A suction cup's rubber neck is snapped over a metal head, and under a hard pull the rubber swells and slips off. I need a part that stops the swelling.

It lives in a groove round the neck: floor 12.6 mm in diameter, 2.0 mm high, with 0.2 mm radii in the corners. The collars above and below are 14.5 mm across with square edges, and nothing may stand out beyond them. The rubber is 50 Shore A. The part is put on once, before the metal head goes in, while the wetted upper collar can still be squeezed small.

At the worst pull, 38 N on the cup, count on 2 MPa of rubber pressure from inside. The air is at -10 to 100 °C. Every gram counts on the robot's arm. Yearly need: 100,000.

The job is hoop stiffness at 100 °C with little mass, so I choose a closed ring of glass-filled polyamide. At 100,000 a year it is injection moulded in a simple two-plate tool.

The bore is 12.4 mm, 0.2 mm under the groove's floor, so the ring sits tight before any load comes. The outside is 14 mm, which keeps it 0.25 mm below the collars all round. That leaves a wall of 0.8 mm. At 2 MPa the hoop stress is 2 × 6.2 / 0.8 = 15.5 MPa, low for this material even when warm.

It is 2 mm high and fills the groove. Both ends of the bore are rounded 0.3 mm, so that the collar isn't cut as it is squeezed through, and the ring fits either way up. The outer edges have 0.1 mm radii.

CAD program (CadQuery, mm):

```python
"""Ring."""

import cadquery as cq

RING_D = 14.0
RING_H = 2.0
RING_BORE = 12.4
RING_EDGE = 0.1
RING_LEAD = 0.3  # lead-in at both ends of the bore

ring = (
    cq.Workplane("XY")
    .circle(RING_D / 2)
    .circle(RING_BORE / 2)
    .extrude(RING_H)
    .edges("%CIRCLE")
    .edges(cq.selectors.RadiusNthSelector(0))
    .fillet(RING_LEAD)
    .edges("%CIRCLE")
    .edges(cq.selectors.RadiusNthSelector(-1))
    .fillet(RING_EDGE)
)

result = ring
```
